- Joins a drone's two landing skids across the belly and springs at touchdown. Two are fitted, one ahead of the other.
- Datum: floor level, on the aircraft's centre line; x sideways.
- It turns on M3 screws at x = ±60, z = 174.6, in forks with 8.4 mm slots. The belly is flat at z = 182.7.
- Each end enters a fitting bored 8.4 mm, 5.7 mm short of the skid's axis at x = ±170, z = 5.7, leaning 6° outward from plumb.
- Landing: 7.7 kg, level, at 1 m/s on a smooth floor, shared by four feet, without lasting bend.
- 240 a year, outdoors.

The landing brings 3.9 J, plus about 1.4 J as the aircraft sinks, so the whole strut has to work as a spring. It is one bow of 8 × 1.5 mm 7075-T6 tube. Because it only pivots at the forks, the 120 mm between them bends as well.

A 70 mm flat middle at z = 177 clears the belly by 1.7 mm, and under load it bends away from it. Two bends of 130 mm radius through 84° lead to straight ends. So gentle a radius stretches the tube's skin by about 3 %, which this hard alloy accepts.

At 1 m/s each foot sees about 123 N, rises 19 mm and slides 29 mm outward, which lengthens its lever about the pivot from 110 to 139 mm. At the pivot holes that is 123 N × 139 mm / 40.6 mm³ = 420 MPa, against a yield of about 500. The 3.2 mm holes are drilled after bending, in a jig. They run crosswise, where up-and-down bending stresses the tube least.

CAD program (CadQuery, mm):

```python
"""Strut."""

import math
import cadquery as cq

M3_CLOSE = 3.2
ROD_D = 8
ROD_WALL = 1.5
STRUT_TOP, STRUT_FLAT, STRUT_R, STRUT_BEND = 177, 35, 130, 84  # each strut is one bow from skid to skid, which springs along its whole length
TEE_D = 11.4
SKID_Z = TEE_D / 2
BLOCK_X = 60
PIVOT_Z = STRUT_TOP - STRUT_R + math.sqrt(STRUT_R ** 2 - (BLOCK_X - STRUT_FLAT) ** 2)


def polar(radius, angle):
    return radius * math.cos(math.radians(angle)), radius * math.sin(math.radians(angle))


def strut_path():
    """Both ends of a bow's right bend, its foot and the middle of its skid, as (x, z)."""
    enter, down = cq.Vector(STRUT_FLAT, STRUT_TOP), cq.Vector(*polar(1, -STRUT_BEND))
    leave = enter - cq.Vector(0, STRUT_R) + cq.Vector(*polar(STRUT_R, 90 - STRUT_BEND))
    skid = leave + down * ((SKID_Z - leave.y) / down.y)
    return enter, leave, skid - down * SKID_Z, skid


right = [(p.x, p.y) for p in strut_path()[:3]]
left = [(-x, z) for x, z in right]
bow = (
    cq.Workplane("XZ")
    .moveTo(*left[2])
    .lineTo(*left[1])
    .tangentArcPoint(left[0], relative=False)
    .lineTo(*right[0])
    .tangentArcPoint(right[1], relative=False)
    .lineTo(*right[2])
)
foot = cq.Plane(
    origin=(left[2][0], 0, left[2][1]),
    xDir=(0, 1, 0),
    normal=(left[1][0] - left[2][0], 0, left[1][1] - left[2][1]),
)
pivots = (
    cq.Workplane("XZ")
    .pushPoints([(-BLOCK_X, PIVOT_Z), (BLOCK_X, PIVOT_Z)])
    .circle(M3_CLOSE / 2)
    .extrude((ROD_D + 1) / 2, both=True)
)
strut = (
    cq.Workplane(foot)
    .circle(ROD_D / 2)
    .circle(ROD_D / 2 - ROD_WALL)
    .sweep(bow)
    .cut(pivots)
)

result = strut
```
